A gear motor drives a wooden marble machine through a pinion. It is pushed into the pinion first, and this plate then holds it to the base. Measure from the motor's shaft, seen from the front.

- The gearbox is 22.4 mm high and reaches 11.2 mm to the right of the shaft and 25.6 mm to the left, along an axis that rises 20° to the left.
- Two 2.9 mm screws enter it 20 mm left of the shaft along that axis, 17.5 mm apart across it. Allow for small errors in the motor's position.
- The shaft's near end, 9.5 mm across, turns flush with the gearbox face.
- The base's top lies 23.7 mm below the shaft. Its slot, 8.4 × 3.2 mm, is centred 17.2 mm to the left. Crush ribs on its long sides narrow it to 2.8 mm, with room for glue between them.
- A ball rail 16 mm wide runs past, centred 43.3 mm to the left.
- Torque up to 300 N·mm at stall. Made 3,000 times a year.

The motor is already located by the pinion, so the plate must hold it without forcing it. The screw holes are 3.3 mm for 2.9 mm screws, which lets the motor settle by 0.2 mm any way before they are tightened.

It is one flat piece of laser-cut 3 mm MDF. The head follows the gearbox's outline at 20°, and a 10 mm opening keeps the plate off the turning shaft end. Under the head a single leg, 11 mm wide at its foot, goes down to the base.

The leg ends in an 8.6 mm tab, pressed and glued into the 8.4 mm slot. A 1.2 mm shoulder on each side stops on the base and sets the plate's height. The tab is the leg's narrowest section: at stall it sees 300 / (3 × 8.6² / 6) = 8 MPa. A heel on the left ends 2.3 mm short of the ball rail.

The thinnest wall lies between the upper screw hole and the head's edge: (22.4 − 17.5 − 3.3) / 2 = 0.8 mm. At stall the screws can push toward that edge with about 300 / 20 = 15 N. The lower hole has 14 mm of wood above it and can take this alone, at 15 / (2.9 × 3) = 1.7 MPa.

The model, in FreeCAD:

```python
"""Motor mount. Drawn about the motor's shaft: a head that matches the gearbox, on one upright leg."""

from math import cos, radians, sin
import FreeCAD as App
import Part
from FreeCAD import Vector

T = 3
LEAD_IN = 0.5  # chamfer on the tab
LEG_X, LEG_W, LEG_SHOULDER = 26.1, 8.6, 1.2  # the motor mount's tab; a shoulder on each side sets the plate's height
MODULE = 1.7
WHEEL_TEETH, PINION_TEETH = 50, 9
CENTRES = MODULE * (WHEEL_TEETH + PINION_TEETH) / 2
MESH_ANGLE = -30.3  # from the wheel's axis to the pinion's
WHEEL_Z = 52
PINION_X, PINION_Z = CENTRES * cos(radians(MESH_ANGLE)), WHEEL_Z + CENTRES * sin(radians(MESH_ANGLE))
MOTOR_TILT = 20
BOX_END = 11.2
BOX_L = 36.8
BOX_H = 22.4
BOX_CORNER = 4
CAN_X = BOX_END - BOX_L
SCREW_X = -20
SCREW_SPAN = 17.5
MOUNT_HOLE_D, MOUNT_SCREW_D = 10, 3.3  # the screws have play, so that the motor lines up with the pinion
MOUNT_HEEL, HEEL_R, MOUNT_UNDER, MOUNT_CHIN = 10.3, 1.5, 19, 5  # the heel clears the ball rail


def head(x, z):
    return App.Rotation(Vector(0, 0, 1), -MOTOR_TILT).multVec(Vector(x, z, 0))

def ground(x, z):
    return Vector(x - PINION_X, z - PINION_Z, 0)

def tab(x, length):
    """A tab that goes down through the base, with a lead-in at each end."""
    x1, x2 = x - length / 2, x + length / 2
    return [ground(x1, T), ground(x1, LEAD_IN), ground(x1 + LEAD_IN, 0),
            ground(x2 - LEAD_IN, 0), ground(x2, LEAD_IN), ground(x2, T)]

def upright_edges(shape, points):
    """The plate's edges through its thickness at the given corners."""
    middles = [p + Vector(0, 0, T / 2) for p in points]
    return [e for e in shape.Edges if any((e.CenterOfMass - m).Length < 1e-3 for m in middles)]


half, left, right = BOX_H / 2, LEG_X - LEG_W / 2 - LEG_SHOULDER, LEG_X + LEG_W / 2 + LEG_SHOULDER
corners = [head(BOX_END, -half), head(BOX_END, half)]
heel = [ground(MOUNT_HEEL, MOUNT_UNDER + T), ground(MOUNT_HEEL, MOUNT_UNDER)]
chin, foot = head(MOUNT_CHIN, -half), ground(right, T)

outline = Part.makePolygon([chin, *corners, head(CAN_X, half), head(CAN_X, -1.5), *heel,
                            ground(left, MOUNT_UNDER), ground(left, T), *tab(LEG_X, LEG_W), foot])

# the arc leaves the foot straight up, so its centre is level with the foot
chord = chin - foot
radius = chord.Length ** 2 / (2 * chord.x)
centre = foot + Vector(radius, 0, 0)
middle = centre + ((foot - centre) + (chin - centre)).normalize() * radius
arc = Part.Arc(foot, middle, chin).toShape()

plate = Part.Face(Part.Wire(outline.Edges + [arc]))
mount = plate.extrude(Vector(0, 0, T))
mount = mount.makeFillet(BOX_CORNER, upright_edges(mount, corners))
mount = mount.makeFillet(HEEL_R, upright_edges(mount, heel))

holes = [Part.makeCylinder(MOUNT_HOLE_D / 2, T)]
for side in (1, -1):
    holes.append(Part.makeCylinder(MOUNT_SCREW_D / 2, T, head(SCREW_X, side * SCREW_SPAN / 2)))
mount = mount.cut(holes)

result = mount
Part.show(result)
```
